Body between a hobby servo's two covers. Sizes in mm; x from the middle, z from the table. Covers meet it at z 27.0 and 5.8; it passes a 42×21 frame. Motor at x 10: ø17, face up at z 22, boss ø4.8×1.2, M1.6 holes at y ±5.5, a ø1.8 keyhole 1.5 deep at (14.24, 4.24); its ø3.5 pinion ends at 25.1 and meshes toward -x. Gear pins ø1.5: x 1.0 from z 22.0, x 10 from 26.6; their gears rest at 23.9 and 28.4. The first has a ø15.7 wheel at z 23.6 to 24.6, the second a bell, ø7.6 inside. Output gear, x -10.4: bore ø5.28, z 27.5 to 30.1, 74 N sideways; below it a 10 mm square potentiometer with a ø3 shaft, face up at z 22, pilot ø4.4×0.6, and an ear at x -17.3, z 17.0 to 18.0, for a 1.7×6 tapping screw from below. Board top at z 3.8, with ø1.4 peg holes at (-13.0, -6.6) and (2.0, 6.6). Four ø2 screws at ±18.2, ±7.7. Top cover's dowels, ø1.5×3.3, at (15.2, 8.25) and (-5.1, 8.25). Lead grommet, 5.6×2.8, at z 5.8, -x end. 200,000 yearly.

Everything locates here, so one ABS moulding carries it all. A 1.2 mm gear floor at z 22.0 to 23.2 splits the body into a gear well above and a motor room below.

The second pin stands right above the motor pinion. A 7.0 mm hood bridges the pinion, open toward -x for the mesh, and holds the pin in a boss on its roof. The bell clears the hood by 0.3 mm.

The output gear runs on a 5.2 mm journal, bored for the potentiometer's shaft. Three gussets brace it. They cut the lever of the 74 N from 5.6 to 3.0 mm, and the bending stress from about 35 to 19 MPa. The fourth side stays free for the 15.7 mm wheel.

Pin holes are 0.02 mm tight and the motor's seat 0.04 mm. The dowel holes are slots, so they guide the top cover without fighting the pins. Four pillars reach down to seat the board. Walls lean 0.55° so that the deep core releases, and two core pins meet in each long screw hole.

The model, in CadQuery:

```python
"""Middle case."""

import math
import cadquery as cq

OUT_X = -10.4
OUTPUT_CENTRES, PIN_CENTRES = 11.4, 9.0
LONG_PIN_X = OUT_X + OUTPUT_CENTRES
SHORT_PIN_X = LONG_PIN_X + PIN_CENTRES              # the motor stands under the short pin
CASE_L = 41.3
CASE_W = 20.3
CASE_R = 1.2
LOW_SEAM_Z = 5.8
TOP_SEAM_Z = 27.0
DRAFT, DEEP_DRAFT, SHUT_OFF = 1.0, 0.55, 3.0
LEAN = (TOP_SEAM_Z - LOW_SEAM_Z) * math.tan(math.radians(DEEP_DRAFT))     # of each wall, from seam to seam
WALL, TOP_WALL = 1.3, 1.1
LIP_T, LIP_H, LIP_PLAY = 0.6, 0.8, 0.05             # stepped joint at the lower seam
LIP_L, LIP_W = 30.0, 9.0                            # the lips run between the corner posts
TONGUE_T, TONGUE_PLAY = 0.7, 0.1                    # tongues keep the walls flush at the upper seam
TONGUES = ((-14.9, 1, 1.4), (-14.9, -1, 1.4), (-4.4, -1, 3.6), (14.3, -1, 2.4))     # clear of the gears: x, side and length
DOWEL_D, DOWEL_L, DOWEL_PLAY = 1.5, 3.3, 0.07       # two dowels set the top case before the gear pins reach it
END_DOWEL_X, SIDE_DOWEL_X, DOWEL_Y = 15.2, -5.1, 8.25
END_SLOT, SIDE_SLOT = 0.2, 0.3                      # their slots: one points at the long pin, one runs along the wall
END_TONGUE_Y, END_TONGUE_L = 4.3, 1.6
EDGE_R = 0.2
INNER_R = 0.4
LEAD_IN = 0.3
SCREW_X, SCREW_Y, POST_R = 18.2, 7.7, 2.1
SCREW_CLEAR_D = 2.3
PIN_BOSS_D = 3.6
FLOOR_Z, FLOOR_T = 23.2, 1.2                        # gear floor
UNDER_Z = FLOOR_Z - FLOOR_T
FLOOR_RIB_W, GUSSET_H, GUSSET_END_H, GUSSET_R = 1.0, 2.9, 0.5, 9.2     # three gussets round the journal
JOURNAL_D, JOURNAL_BORE, JOURNAL_H = 5.2, 3.3, 2.6  # the output gear's lower bearing
HOOD_D, HOOD_OPEN, HOOD_Z, HOOD_ROOF_Z, HOOD_TOP_Z = 7.0, 1.1, 25.4, 26.4, 28.4     # over the motor pinion
PIN_D = 1.5
LONG_PIN_Z = UNDER_Z
SHORT_PIN_Z = HOOD_ROOF_Z + 0.2
PIN_TIGHT = 0.02
SHELF_T, SHELF_GAP = 0.9, 0.15                      # the long pin stops on a shelf beside the motor
DOWEL_BOSS_W = 3.4
SCREW_PAD_D, SCREW_PAD_H = 3.0, 1.0                 # closes the hole of the potentiometer's screw
NOTCH_W, NOTCH_H = 5.6, 2.8                         # for the grommet, half on each side of the lower seam
PILLAR_D, PILLAR_XS, PILLAR_Y = 2.2, (-13.0, 2.0), 6.6     # four pillars seat the board
PEG_D = 1.3
PEG_L = 2.1
END_PLAY, FLOOR_GAP, GEAR_GAP = 0.2, 0.4, 0.5       # of each column; under gear 1; between wheels that pass each other
GEAR_1_FACE = 1.0
GEAR_2_FACE = 1.9
GEAR_1_Z = FLOOR_Z + FLOOR_GAP
GEAR_2_Z = GEAR_1_Z + GEAR_1_FACE + GEAR_GAP
OUTPUT_Z = GEAR_2_Z + GEAR_2_FACE + GEAR_GAP
PILOT_H = 0.3
JOURNAL_Z = OUTPUT_Z + JOURNAL_H
MOTOR_D = 17.0
MOTOR_Z = UNDER_Z
MOTOR_BOSS_D = 4.8
MOTOR_SCREW_Y = 5.5
MOTOR_CLEAR_D = 1.8
MOTOR_TIGHT = 0.04                                  # its front boss is pressed into the gear floor, which holds it while it is screwed
KEY_D = 1.7
KEY_L = 1.0
KEY_R = 6.0
KEY_ANGLE = 45
POT_W, POT_H, POT_PILOT_D, POT_PILOT_H = 10.0, 5.0, 4.4, 0.6
POT_EAR_X, POT_EAR_T, POT_EAR_W = -6.9, 1.0, 3.6
POT_SCREW_L = 6
POT_PILOT_HOLE_D = 1.35
POT_EAR_Z = UNDER_Z - POT_H                         # the face that the screw bears on
POT_PLAY = 0.2                                      # in its pocket: it centres on the output gear before it is screwed
BOARD_T = 0.8
BOARD_Z = 3.0
GROMMET_X, GROMMET_Z = -CASE_L / 2, LOW_SEAM_Z
SCREWS = [(sx * SCREW_X, sy * SCREW_Y) for sx in (-1, 1) for sy in (-1, 1)]
PILLARS = [(x, side * PILLAR_Y) for x in PILLAR_XS for side in (-1, 1)]
PEGS = [PILLARS[0], PILLARS[-1]]


def level(z):
    return cq.Workplane("XY", origin=(0, 0, z))


def flare(height, angle):
    """How far a wall leans over height."""
    return abs(height) * math.tan(math.radians(angle))


def case_plan():
    """The case's outline at the lower seam."""
    return cq.Sketch().rect(CASE_L, CASE_W).vertices().fillet(CASE_R).reset()


def room_plan(inset, post_r=POST_R):
    """The room inside the walls, less the four corner posts."""
    return (
        cq.Sketch()
        .rect(CASE_L - 2 * inset, CASE_W - 2 * inset)
        .rarray(2 * (SCREW_X + post_r), 2 * (SCREW_Y + post_r), 2, 2)
        .rect(4 * post_r, 4 * post_r, mode="s")
        .reset()
        .vertices(cq.selectors.BoxSelector((-SCREW_X, -SCREW_Y, -1), (SCREW_X, SCREW_Y, 1)))
        .fillet(post_r)
        .reset()
    )


def lip_plan(inset, t, longer=0.0):
    """Strips t thick along three walls at the lower seam; their outer faces lie inset from the case's outline."""
    y = CASE_W / 2 - inset - t / 2
    return (
        cq.Sketch()
        .push([(0, -y), (0, y)])
        .rect(LIP_L + longer, t)
        .reset()
        .push([(CASE_L / 2 - inset - t / 2, 0)])
        .rect(t, LIP_W + longer)
        .reset()
    )


def tongue_plan(inset, t, longer=0.0):
    """Strips t thick along all four walls at the upper seam."""
    plan = cq.Sketch()
    for x, side, length in TONGUES:
        plan = plan.push([(x, side * (CASE_W / 2 - inset - t / 2))]).rect(length + longer, t).reset()
    return (
        plan.rarray(CASE_L - 2 * inset - t, 2 * END_TONGUE_Y, 2, 2)
        .rect(t, END_TONGUE_L + longer)
        .reset()
    )


def dowel_plan(x0, x1, w, r):
    """A pad w wide round a dowel, from x0 to x1. It runs into the wall."""
    return (
        cq.Sketch()
        .push([((x0 + x1) / 2, DOWEL_Y + w)])
        .rect(x1 - x0 + w, 3 * w)
        .reset()
        .vertices()
        .fillet(r)
        .reset()
    )


def disc(z, d, height, *places):
    return level(z).pushPoints(places).circle(d / 2).extrude(height)


def drafted_disc(z, d, height, *places, angle=DRAFT):
    """Discs of diameter d at z, drawn up (or down) by height, with sides that lean in by angle."""
    cone = cq.Solid.makeCone(
        d / 2, d / 2 - flare(height, angle), abs(height), cq.Vector(0, 0, 0), cq.Vector(0, 0, height)
    )
    return level(z).pushPoints(places).eachpoint(lambda place: cone.moved(place), True)


def lead_in(x, y, z, d, way, size=LEAD_IN):
    """The chamfer at the mouth of a hole of diameter d, which runs from z up (way 1) or down (-1)."""
    return cq.Workplane(
        obj=cq.Solid.makeCone(d / 2 + size, d / 2 - 0.05, size + 0.05, cq.Vector(x, y, z), cq.Vector(0, 0, way))
    )


def drafted(plan, z, height, angle=DRAFT):
    """A level plan drawn up (or down) by height, with sides that lean in by angle."""
    return level(z).placeSketch(plan).extrude(height, taper=angle)


def peg(x, y, z, d, length):
    """A peg that hangs from z, with a lead-in at its tip."""
    return disc(z, d, -length, (x, y)).faces("<Z").edges().chamfer(LEAD_IN)


def crowned(pad, height, r=EDGE_R):
    """A drafted pad, or pocket, whose far edge is rounded."""
    return pad.faces(">Z" if height > 0 else "<Z").edges().fillet(r)


def pinion_hood():
    """The hood over the motor pinion: open toward gear 1, with the short pin's boss on its roof."""
    height = HOOD_ROOF_Z - FLOOR_Z
    closed_side = cq.Sketch().push([(SHORT_PIN_X - HOOD_OPEN + HOOD_D, 0)]).rect(2 * HOOD_D, 2 * HOOD_D).reset()
    return (
        drafted_disc(FLOOR_Z, HOOD_D, height, (SHORT_PIN_X, 0))
        .intersect(drafted(closed_side, FLOOR_Z, height))
        .union(drafted_disc(HOOD_Z, PIN_BOSS_D, HOOD_TOP_Z - HOOD_Z, (SHORT_PIN_X, 0)))
    )


def hood_room():
    """The seat of the motor's boss, and the room for the pinion above it."""
    d = MOTOR_BOSS_D - MOTOR_TIGHT
    return disc(MOTOR_Z, d, FLOOR_Z - MOTOR_Z, (SHORT_PIN_X, 0)).union(
        drafted_disc(FLOOR_Z, d, HOOD_Z - FLOOR_Z, (SHORT_PIN_X, 0), angle=SHUT_OFF + 0.5)
    )


def grommet_notch():
    w, h = NOTCH_W / 2, NOTCH_H / 2
    end_w = w - flare(h, SHUT_OFF)
    return (
        cq.Workplane("YZ", origin=(GROMMET_X - 1, 0, GROMMET_Z))
        .polyline([(w, 0), (end_w, h), (-end_w, h), (-w, 0), (-end_w, -h), (end_w, -h)])
        .close()
        .extrude(WALL + 2)
    )


def make_middle_case():
    inside, height = LEAN + TOP_WALL, TOP_SEAM_Z - LOW_SEAM_Z
    well_h = TOP_SEAM_Z - FLOOR_Z
    middle = drafted(case_plan(), LOW_SEAM_Z, height, DEEP_DRAFT)

    # The room for motor and potentiometer, the gear well, and the rebate for the bottom cover's lips
    room_h = UNDER_Z - LOW_SEAM_Z
    middle = middle.cut(crowned(drafted(room_plan(WALL), LOW_SEAM_Z, room_h, DEEP_DRAFT), room_h, INNER_R))
    well = crowned(drafted(room_plan(inside), TOP_SEAM_Z, -well_h), -well_h, INNER_R)
    foot = flare(well_h, DEEP_DRAFT)                # the dowels' pads widen toward the floor
    for x0, x1 in ((SIDE_DOWEL_X - SIDE_SLOT / 2, SIDE_DOWEL_X + SIDE_SLOT / 2), (END_DOWEL_X, SCREW_X)):
        plan = dowel_plan(x0, x1, DOWEL_BOSS_W + 2 * foot, DOWEL_BOSS_W / 2 - 0.05 + foot)
        well = well.cut(drafted(plan, FLOOR_Z, well_h, DEEP_DRAFT))
    middle = middle.cut(well)
    middle = middle.cut(drafted(lip_plan(WALL - LIP_T - LIP_PLAY, 2 * LIP_T, 0.4), LOW_SEAM_Z, LIP_H + 0.1))

    # Tongues inside the top case's walls
    foot = flare(well_h, DRAFT)
    roots = tongue_plan(inside - 0.3 - foot, TONGUE_T + 0.3 + TONGUE_PLAY + 2 * foot, END_TONGUE_L + 2 * foot)
    middle = middle.union(drafted(roots, FLOOR_Z, well_h))
    middle = middle.union(drafted(tongue_plan(inside + TONGUE_PLAY, TONGUE_T), TOP_SEAM_Z, LIP_H, SHUT_OFF))

    # Gear floor: journal of the output gear with its gussets, seat of gear 1, hood
    for way in ((0, 1, 0), (-1, 0, 0), (0, -1, 0)):
        normal = cq.Vector(way).cross(cq.Vector(0, 0, 1))
        gusset = (
            cq.Workplane(cq.Plane(origin=(OUT_X, 0, FLOOR_Z), xDir=way, normal=normal))
            .polyline([(JOURNAL_BORE / 2, 0), (GUSSET_R, 0), (GUSSET_R, GUSSET_END_H), (JOURNAL_BORE / 2, GUSSET_H)])
            .close()
            .extrude(FLOOR_RIB_W / 2, both=True)
        )
        middle = middle.union(gusset)
    ear_x = OUT_X + POT_EAR_X
    middle = (
        middle.union(drafted_disc(FLOOR_Z, SCREW_PAD_D, SCREW_PAD_H, (ear_x, 0)))
        .union(drafted_disc(OUTPUT_Z, JOURNAL_D, FLOOR_Z - OUTPUT_Z, (OUT_X, 0), angle=-DEEP_DRAFT))
        .union(disc(OUTPUT_Z, JOURNAL_D, JOURNAL_H, (OUT_X, 0)).faces(">Z").edges().chamfer(LEAD_IN))
    )
    seat_h = FLOOR_GAP + PILOT_H
    middle = middle.union(crowned(drafted_disc(FLOOR_Z, PIN_BOSS_D, seat_h, (LONG_PIN_X, 0)), seat_h))
    middle = middle.union(pinion_hood())

    # Under the floor: the potentiometer's pocket and screw boss
    rib_y = (POT_W + POT_PLAY + FLOOR_RIB_W) / 2
    pocket = cq.Sketch().push([(OUT_X, -rib_y), (OUT_X, rib_y)]).rect(POT_W - 2, FLOOR_RIB_W).reset()
    middle = middle.union(drafted(pocket, UNDER_Z, -2, SHUT_OFF))
    boss = (
        cq.Workplane("XY", origin=(ear_x, 0, UNDER_Z))
        .moveTo(0, -POT_EAR_W / 2)
        .threePointArc((POT_EAR_W / 2, 0), (0, POT_EAR_W / 2))
        .hLine(-(CASE_L / 2 + ear_x - WALL / 2))
        .vLine(-POT_EAR_W)
        .close()
        .extrude(POT_EAR_T - POT_H, taper=DRAFT)
    )
    middle = middle.union(boss)

    # The long pin's shelf, the motor's key and the board's pillars
    shelf = drafted_disc(UNDER_Z, PIN_BOSS_D, -SHELF_T, (LONG_PIN_X, 0), angle=SHUT_OFF).cut(
        drafted_disc(UNDER_Z, MOTOR_D + 2 * SHELF_GAP, -SHELF_T, (SHORT_PIN_X, 0), angle=-SHUT_OFF)
    )
    middle = middle.union(shelf)
    key_x = KEY_R * math.cos(math.radians(KEY_ANGLE))
    key_y = KEY_R * math.sin(math.radians(KEY_ANGLE))
    middle = middle.union(peg(SHORT_PIN_X + key_x, key_y, UNDER_Z, KEY_D, KEY_L))
    seat_z = BOARD_Z + BOARD_T
    middle = middle.union(drafted_disc(seat_z, PILLAR_D, UNDER_Z - seat_z, *PILLARS, angle=-DEEP_DRAFT))
    web_h = UNDER_Z - LOW_SEAM_Z - 2 * LIP_H
    foot = flare(web_h, DEEP_DRAFT)
    webs = (
        cq.Sketch()
        .push([(x, math.copysign((PILLAR_Y + CASE_W / 2 - WALL / 2) / 2, y)) for x, y in PILLARS])
        .rect(LIP_T + 2 * foot, CASE_W / 2 - WALL / 2 - PILLAR_Y + 2 * foot)
        .reset()
    )
    middle = middle.union(drafted(webs, UNDER_Z, -web_h, DEEP_DRAFT))
    for x, y in PEGS:
        middle = middle.union(peg(x, y, seat_z, PEG_D, PEG_L))

    # Holes
    dowel_d = DOWEL_D + DOWEL_PLAY
    reach = DOWEL_D / 2 + 0.1
    end_angle = math.degrees(math.atan2(DOWEL_Y, END_DOWEL_X - LONG_PIN_X))
    for x, slot, angle in ((END_DOWEL_X, END_SLOT, end_angle), (SIDE_DOWEL_X, SIDE_SLOT, 0)):
        hole = (
            cq.Workplane("XY", origin=(x, DOWEL_Y, TOP_SEAM_Z))
            .slot2D(slot + dowel_d, dowel_d, angle)
            .extrude(-DOWEL_L - END_PLAY)
        )
        mouth = cq.selectors.BoxSelector(
            (x - reach, DOWEL_Y - reach, TOP_SEAM_Z - 0.01), (x + reach, DOWEL_Y + reach, TOP_SEAM_Z + 0.01)
        )
        middle = middle.cut(hole).edges(mouth).chamfer(LEAD_IN)
    middle = (
        middle.cut(disc(POT_EAR_Z, POT_PILOT_HOLE_D, POT_SCREW_L + 0.5, (ear_x, 0)))
        .cut(hood_room())
        .cut(lead_in(SHORT_PIN_X, 0, MOTOR_Z, MOTOR_BOSS_D - MOTOR_TIGHT, 1))
        .cut(disc(MOTOR_Z, MOTOR_CLEAR_D, FLOOR_Z - MOTOR_Z, (SHORT_PIN_X, MOTOR_SCREW_Y), (SHORT_PIN_X, -MOTOR_SCREW_Y)))
        .cut(disc(UNDER_Z, POT_PILOT_D + POT_PLAY, POT_PILOT_H + 0.1, (OUT_X, 0)))
        .cut(lead_in(OUT_X, 0, UNDER_Z, POT_PILOT_D + POT_PLAY, 1))
        .cut(drafted_disc(JOURNAL_Z, JOURNAL_BORE, UNDER_Z - JOURNAL_Z, (OUT_X, 0), angle=-DEEP_DRAFT))
    )
    for x, mouth_z, foot_z in ((LONG_PIN_X, GEAR_1_Z + PILOT_H, LONG_PIN_Z), (SHORT_PIN_X, HOOD_TOP_Z, SHORT_PIN_Z)):
        middle = middle.cut(disc(foot_z, PIN_D - PIN_TIGHT, mouth_z - foot_z, (x, 0)))
        middle = middle.cut(lead_in(x, 0, mouth_z, PIN_D - PIN_TIGHT, -1))
    for way in (1, -1):                             # two core pins meet in each post
        middle = middle.cut(
            drafted_disc((LOW_SEAM_Z + TOP_SEAM_Z) / 2, SCREW_CLEAR_D, way * height / 2, *SCREWS, angle=-DEEP_DRAFT)
        )
    return middle.cut(grommet_notch())


result = make_middle_case()
```
